Welders change torches several times a shift. The torch neck is held between a fixed jaw and a removable half, which is the piece wanted here; 300 a year.

Datum: the neck's upright axis, and the fixed jaw's lower edge.

- Necks: 16 to 25 mm in diameter, usually 22. They are round and must not slip or be dented.
- Fixed jaw: 50 mm wide, 35 mm high, with a 90 degree vee. Its front face stands 6 mm behind the axis of a 22 mm neck.
- Two M6 screws run into threads in that jaw, 18 mm either side of the axis, 19 mm up. One has a hexagon head, 10 mm across flats; the other is a wing screw on a sleeve 12 mm across. Head and sleeve press on the back of this piece.
- Two insulating pads, 1.5 thick, 10 wide and 24 high, must lie between this piece and the neck.
- Each screw pulls about 800 N when tightened by hand.

One vee has to centre every neck from 16 to 25 mm, so this half also gets a 90 degree vee. It is milled from 6061-T6, 50 mm wide and 35 mm high to match the jaw, and 26 mm deep.

With a 22 mm neck the two halves stand 12 mm apart. A 16 mm neck brings them 8.5 mm closer, which still leaves 3.5 mm, so the screws always clamp the torch and never the jaws.

The vee's root has a radius of 5.5 mm. That leaves 11 mm of flat on each side, enough for a 10 mm pad. Behind the root there is 16.6 mm of metal; 800 N at about 10 mm from the pad bends it with only 5 MPa.

The screw holes are plain, 6.6 mm, so the cap slides back along the screws. Each keeps 3 mm of metal beside the vee.

The back corners stay square, because the hexagon head reaches to 23 mm from the axis and the sleeve to 24 mm. A radius of 5.5 mm there, like the one in the vee's root, ends the flat back at 19.5 mm: the sleeve loses about 40% of its seat and presses off centre, which bends the screw. The corners' edges are broken by 0.5 mm at most, which leaves the back flat to 24.5 mm and both seats whole.

The model, in CadQuery:

```python
"""Clamp cap. The neck's axis is x = y = 0; heights count from the plate that is welded, so the fixed jaw's lower edge lies at z = 124."""

import math
import cadquery as cq

CLEAR = {3: 3.4, 4: 4.5, 5: 5.5, 6: 6.6, 8: 9, 10: 11}
TILT_Z = 143
NECK_D = 22
PAD_T = 1.5
JAW_Z = 124
JAW_H = 35
JAW_W = 50
JAW_GAP = 12
CAP_BACK = 32
JAW_SCREWS = 36
JAW_SCREW_Z = TILT_Z
VEE_R = 5.5
VEE = (NECK_D / 2 + PAD_T) * math.sqrt(2)


def jaw_outline(back):
    """The sketch of a vee jaw on the +X side of the torch; it grips necks of 16 to 25."""
    face, mouth = JAW_GAP / 2, VEE - JAW_GAP / 2
    root = VEE_R / math.sqrt(2)
    return (
        cq.Workplane("XY", origin=(0, 0, JAW_Z))
        .moveTo(face, -JAW_W / 2)
        .lineTo(back, -JAW_W / 2)
        .lineTo(back, JAW_W / 2)
        .lineTo(face, JAW_W / 2)
        .lineTo(face, mouth)
        .lineTo(VEE - root, root)
        # the vee's root only: the screws' seats need the back corners square
        .threePointArc((VEE - 2 * root + VEE_R, 0), (VEE - root, -root))
        .lineTo(face, -mouth)
        .close()
    )


screws = (
    cq.Workplane("YZ", origin=(0, 0, JAW_SCREW_Z))
    .pushPoints([(side * JAW_SCREWS / 2, 0) for side in (-1, 1)])
    .circle(CLEAR[6] / 2)
    .extrude(CAP_BACK)
)

cap = jaw_outline(CAP_BACK).extrude(JAW_H).cut(screws)

result = cap
```
